Three small servo motors in a robot's elbow and forearm each need a mounting that also sets the tension of a toothed belt. One design must serve all three, so 900 a year.

Put the datum on the motor's axis, with x along the belt. The motor is 40 square, with a Ø30 pilot 2.5 high and two clearance holes for M4 on Ø46, at 45° and 225°. It is screwed on from its own side. The housing offers four M4 threads at x=±13, y=±27. The motor must shift by at least 1.5 mm each way along x, and then be clamped.

The narrowest pocket is 65 wide in y and 59 long in x, with R10.2 corners, and ends 27 from the motor's axis on the side away from the driven pulley. The other two are 68 wide, with R4.2 corners, but end 23 from the motor's axis, one on that side and one toward the pulley. The space allowed for thickness is 4 mm. The belt's working pull is about 17 N, three times that at peak. These motors ride far out on the arm, so every gram counts. Dry inside.

A flat plate does the whole job, so it is laser-cut from 4 mm DC01, tapped and zinc plated. DC01 is normally rolled only up to 3 mm, so the 4 mm sheet must be ordered as hot-rolled, pickled DD11 or S235JR, which serves as well. Steel gives the two M4 motor screws 4 mm of sound thread without nuts.

The plate measures 42 × 64 mm, which leaves 0.5 mm at each side of the narrowest pocket. Its corners, rounded to 4 mm, still clear the pocket's by 0.25 mm when the motor is slid out by 1.5 mm. In the other two pockets, 0.5 mm is left at the near end when the motor is slid 1.5 mm toward it. A Ø30.2 hole centres the motor. Four slots, 4.5 mm wide with 3 mm between their end centres, give the ±1.5 mm of slide along the belt. Washers bridge them when clamped.

Nothing is fixed in the middle of the two short edges. An 11 mm wide notch, 12 mm deep, is cut there on each side and takes off about 7 g in all. Almost 5 mm of metal remains between the notch and the motor's hole.

The part in build123d (millimetres):

```python
"""Small motor plate."""

import math
from collections import namedtuple
from build123d import *

DRAFT = 1.2
LEAD_IN = 0.5  # chamfer at the mouth of each fit
Shaft = namedtuple("Shaft", "d shoulder_d shoulder seat key key_high end_m washer")
SHAFT_8 = Shaft(8, 10, 4, 7.7, 2, 1, 3, (12, 0.8))
Motor = namedtuple("Motor", "frame flange corner pilot pcd screws length brake encoder end_r rotor_d stack shaft plugs")  # plugs: across, behind the flange, and on which side
MOTOR_100 = Motor(40, 6, 13, 30, 46, 2, 88, 26, 16, 4, 20, 28, SHAFT_8._replace(shoulder=5), ((0, 34, 1), (0, 48, 1)))
Plate = namedtuple("Plate", "length width t slots_at notch motor")
PLATE_40 = Plate(42, 64, 4, (13, 27), (11, 12), MOTOR_100)
SLOT, SLIDE = 4.5, 3  # width and play of the slots that tension a belt
Z = Vector(0, 0, 1)
PITCH = {3: 0.5, 4: 0.7, 5: 0.8, 6: 1, 8: 1.25, 12: 1, 16: 1.5, 22: 1.5, 27: 1.5}  # from M12 up, the fine threads of panel sockets
Holes = namedtuple("Holes", "note kind points way d depth")


def slope(length, angle=DRAFT):
    return length * math.tan(math.radians(angle))


def seat(at, way, toward=None):
    """A place with its z along way and its x along toward."""
    return Plane(at, x_dir=toward, z_dir=way).location


def ring(n, pcd, start=0):
    return [polar(pcd / 2, start + 360 * k / n) for k in range(n)]


def polar(r, angle):
    return r * math.cos(math.radians(angle)), r * math.sin(math.radians(angle))


def corners(x, y):
    return [(x, y), (-x, y), (-x, -y), (x, -y)]


def on_z(z, points):
    return [Vector(x, y, z) for x, y in points]


def polygon(points):
    return Face(Wire.make_polygon(points))


def wrap(circles, inset=0):
    """The outline that runs anticlockwise round circles (x, y, r) on their tangents; a negative r is a hollow."""
    circles = [(Vector(x, y), r - inset) for x, y, r in circles]
    normals, edges = [], []
    for (a, ra), (b, rb) in zip(circles, circles[1:] + circles[:1]):
        heading = math.atan2((b - a).Y, (b - a).X) + math.asin((ra - rb) / (b - a).length)
        normals.append(Vector(math.sin(heading), -math.cos(heading)))
    for k, (centre, r) in enumerate(circles):
        before, after, (following, r_next) = normals[k - 1], normals[k], circles[(k + 1) % len(circles)]
        edges.append(Edge.make_tangent_arc(centre + before * r, Z.cross(before), centre + after * r))
        edges.append(Edge.make_line(centre + after * r, following + after * r_next))
    return Face(Wire(edges))


def push(face, way, amount, taper=0, mode=Mode.ADD):
    """Extrudes a placed face along way."""
    return extrude(face if face.normal_at().dot(way) > 0 else -face, amount, taper=taper, mode=mode)


def spun(profile, at=(0, 0, 0), way=Z):
    """The solid that a profile of (diameter, height) sweeps about an axis through at."""
    return Solid.revolve(seat(at, way) * (Plane.XZ * polygon([(d / 2, z) for d, z in profile])), 360, Axis(at, way))


def machine(features):
    """Cuts sets of holes into the part that is being built."""
    for h in features:
        if h.kind == "mark":
            start, end = h.points
            push(seat(start, h.way, end - start) * wrap([(0, 0, h.d / 2), ((end - start).length, 0, h.d / 2)]), -h.way, h.depth, mode=Mode.SUBTRACT)
            continue
        wall = [(h.d, 0), (h.d, -h.depth), (0, -h.depth)]
        if h.kind == "tap":
            core, end = h.d - PITCH[h.d], h.depth + 2.5 * PITCH[h.d]
            wall = [*wall[:2], (core, -h.depth), (core, -end), (0, -end - slope(core / 2, 20))]
        elif h.kind in ("bore", "ream"):
            wall = [(h.d + 2 * LEAD_IN, 0), (h.d, -LEAD_IN), *wall[1:]]
        elif h.kind == "spot":
            wall = [(h.d, h.depth), (h.d, 0), (0, 0)]
        add([spun([(0, wall[0][1]), *wall], p, h.way) for p in h.points], mode=Mode.SUBTRACT)


def motor_holes(motor):
    return ring(motor.screws, motor.pcd, 45)


def motor_plate_threads(plate):
    return [Holes("motor", "thread", on_z(plate.t, motor_holes(plate.motor)), Z, 4, plate.t)]


plate = PLATE_40

with BuildPart() as part:
    with BuildSketch():
        RectangleRounded(plate.length, plate.width, 4)
        Circle(plate.motor.pilot / 2 + 0.1, mode=Mode.SUBTRACT)
        with Locations(*corners(*plate.slots_at)):
            SlotCenterToCenter(SLIDE, SLOT, mode=Mode.SUBTRACT)
        if plate.notch:  # saves weight far out on the arm
            with GridLocations(0, plate.width, 1, 2):
                SlotOverall(2 * plate.notch[1], plate.notch[0], rotation=90, mode=Mode.SUBTRACT)
    extrude(amount=plate.t)
    machine(motor_plate_threads(plate))

result = part.part
```
